- This is the drive-end shield of a servo motor: it mounts the motor and carries the front bearing.
- Datum: mounting face, z = 0, positive toward the shaft end.
- Machine: 95 H7 through bore; either four tapped M8 holes on a 165 mm circle or four M8 screws coming through on 125 mm, all at 45°.
- Housing: starts at z = -15.5, bore 110 mm, 14 mm deep, to be sealed. Tapped M6 at (33, 52) and its quarter turns; 4 mm dowel at (-33, 52), standing out 6 mm.
- Bearing ring: steel, 70.08 mm across, from z = -27.8 to -10, put in from behind. A cover plate behind it takes four M4 x 12 screws on 82 mm, 3 mm under their heads.
- Shaft: 30 mm, with a circlip from z = -12 to -10.5 whose lugs sweep 38.6 mm. Its seal is 37 mm across and 4 mm wide, outer face at z = 1, changed from the front.
- Loads: 1,210 N radial at the bearing, 630 N forward or 500 N backward, 35 N m.
- Up to 100 °C; jets of water. Room: 155 mm square.
- Yearly need: 400.

One turned and milled piece of 6061-T6 keeps pilot, spigot and bearing bore on one axis, and 400 a year do not call for a casting.

The 165 mm circle puts the bolt holes 58.3 mm from the centre lines. A 138 mm square leaves 6.2 mm outside each 9 mm hole. The 125 mm circle is tapped M8 right through, so both kinds of machine fit.

The pilot is 95 mm and 3 mm high, with a shallow relief at its foot so that the machine's edge cannot hold the face off. Behind, a 109.94 mm spigot carries the O-ring groove at z = -22.

The bearing ring sits in a 70 mm bore, 0.08 mm tight, against a shoulder at z = -10 that takes forward thrust. The seal's 37 mm mouth opens to the front and ends on a 34 mm shoulder.

The M6 heads are sunk 6.5 mm, clear of the machine.

The part in OpenSCAD (millimetres):

```openscad
// Flange. Drive-end shield; z = 0 is the mounting face.

$fn = 192;
eps = 0.01;

SPIGOT_PLAY = 0.06;
LEAD_IN = 0.5;
SEAL_LEAD_IN = 1;
PITCH = 0.7;      // M4
TAP_DRILL = 3.3;  // M4
CLEARANCE = 6.6;  // M6
DRILL_POINT = 140;
EDGE_BREAK = 0.5;
TIE_AT = [33, 52];  // one screw in each corner, all turned the same way round
TIE_CBORE_D = 11;
TIE_CBORE_DEPTH = 6.5;
DOWEL_AT = [-33, 52];
DOWEL_SLIP_D = 4.1;
DOWEL_SLIP_DEPTH = 7;
FLANGE = 138;
FLANGE_T = 15.5;
FLANGE_R = 10;
BOLT_CIRCLE = 165;
BOLT_HOLE_D = 9;
TAPPED_CIRCLE = 125;
TAPPED_M = 8;
PILOT_D = 95;  // j6
PILOT_H = 3;
RELIEF_W = 3;
RELIEF_DEPTH = 0.5;
MOUTH_D = 37;
SPIGOT_D = 110;  // the housing's bore
RING_GROOVE_W = 2.7;
RING_GROOVE_DEPTH = 1.55;
FRONT_RING_X = -22;
FRONT_BEARING = [30, 62, 16];  // 6206
FRONT_BEARING_X = -28;
CLAMP_GAP = 0.2;  // the outer ring stands this proud, so that the retainer clamps it
FLANGE_BACK_X = FRONT_BEARING_X + CLAMP_GAP;
INSERT_D = 70;
INSERT_LIP_T = 2;
INSERT_X = FRONT_BEARING_X + FRONT_BEARING[2] + INSERT_LIP_T;
RETAINER_M = 4;
RETAINER_CIRCLE = 82;
RETAINER_THREAD = 11;
SEAL_W = 4;  // pressed into the mouth from outside
SEAL_X = 1;
SEAL_STOP_D = 34;
CIRCLIP_ROOM_D = 42;
CIRCLIP_ROOM_L = 2;
SPIGOT_FIT_D = SPIGOT_D - SPIGOT_PLAY;

function drilled_depth(thread) = thread + 3 * PITCH;
function point_length(d) = d / 2 / tan(DRILL_POINT / 2);

module around(point, count, start = 0) {
    for (k = [0 : count - 1])
        rotate(start + 360 * k / count) translate(point) children();
}

module on_circle(d, count, start = 0) {
    around([d / 2, 0], count, start) children();
}

// The section of an O-ring groove in a spigot or bore of diameter d.
module ring_groove(d, z, depth = RING_GROOVE_DEPTH) {
    translate([d / 2 - depth, z - RING_GROOVE_W / 2])
        square([2 * depth, RING_GROOVE_W]);
}

module blind_hole(d, depth) {
    rotate_extrude()
        polygon([[0, eps], [d / 2, eps], [d / 2, -depth], [0, -depth - point_length(d)]]);
}

module tapped_hole(m, thread) {
    blind_hole(TAP_DRILL, drilled_depth(thread));
    translate([0, 0, -thread]) cylinder(d = m, h = thread + eps);
}

module through_hole(d) {
    translate([0, 0, -FLANGE_T - 1]) cylinder(d = d, h = FLANGE_T + 2);
}

module plate() {
    at = FLANGE / 2 - FLANGE_R;
    hull()
        for (x = [-at, at], y = [-at, at])
            translate([x, y, -FLANGE_T]) {
                cylinder(r = FLANGE_R, h = FLANGE_T - EDGE_BREAK);
                cylinder(r = FLANGE_R - EDGE_BREAK, h = FLANGE_T);
            }
}

// The pilot in front of the plate and the spigot behind it.
module pilot_and_spigot() {
    rotate_extrude()
        polygon([
            [0, PILOT_H],
            [PILOT_D / 2 - LEAD_IN, PILOT_H],
            [PILOT_D / 2, PILOT_H - LEAD_IN],
            [PILOT_D / 2, -FLANGE_T / 2],
            [SPIGOT_FIT_D / 2, -FLANGE_T / 2],
            [SPIGOT_FIT_D / 2, FLANGE_BACK_X + SEAL_LEAD_IN],
            [SPIGOT_FIT_D / 2 - SEAL_LEAD_IN, FLANGE_BACK_X],
            [0, FLANGE_BACK_X]
        ]);
}

// Bearing insert, circlip room, seal stop and mouth, from the back to the front.
module bore() {
    rotate_extrude()
        polygon([
            [0, FLANGE_BACK_X - eps],
            [INSERT_D / 2 + LEAD_IN, FLANGE_BACK_X - eps],
            [INSERT_D / 2 + LEAD_IN, FLANGE_BACK_X],
            [INSERT_D / 2, FLANGE_BACK_X + LEAD_IN],
            [INSERT_D / 2, INSERT_X],
            [CIRCLIP_ROOM_D / 2, INSERT_X],
            [CIRCLIP_ROOM_D / 2, INSERT_X + CIRCLIP_ROOM_L],
            [SEAL_STOP_D / 2, INSERT_X + CIRCLIP_ROOM_L],
            [SEAL_STOP_D / 2, SEAL_X - SEAL_W],
            [MOUTH_D / 2, SEAL_X - SEAL_W],
            [MOUTH_D / 2, PILOT_H - LEAD_IN],
            [MOUTH_D / 2 + LEAD_IN, PILOT_H],
            [MOUTH_D / 2 + LEAD_IN, PILOT_H + eps],
            [0, PILOT_H + eps]
        ]);
}

difference() {
    union() {
        difference() {
            plate();
            // relief around the foot of the pilot
            translate([0, 0, -RELIEF_DEPTH])
                cylinder(d = PILOT_D + 2 * RELIEF_W, h = RELIEF_DEPTH + eps);
        }
        pilot_and_spigot();
    }
    bore();
    rotate_extrude() ring_groove(SPIGOT_D, FRONT_RING_X);
    on_circle(BOLT_CIRCLE, 4, 45) through_hole(BOLT_HOLE_D);
    on_circle(TAPPED_CIRCLE, 4, 45) through_hole(TAPPED_M);
    around(TIE_AT, 4) {
        through_hole(CLEARANCE);
        translate([0, 0, -TIE_CBORE_DEPTH])
            cylinder(d = TIE_CBORE_D, h = TIE_CBORE_DEPTH + eps);
    }
    translate([0, 0, FLANGE_BACK_X])
        on_circle(RETAINER_CIRCLE, 4)
            rotate([180, 0, 0]) tapped_hole(RETAINER_M, RETAINER_THREAD);
    translate([DOWEL_AT[0], DOWEL_AT[1], -FLANGE_T])
        rotate([180, 0, 0]) blind_hole(DOWEL_SLIP_D, DOWEL_SLIP_DEPTH);
}
```
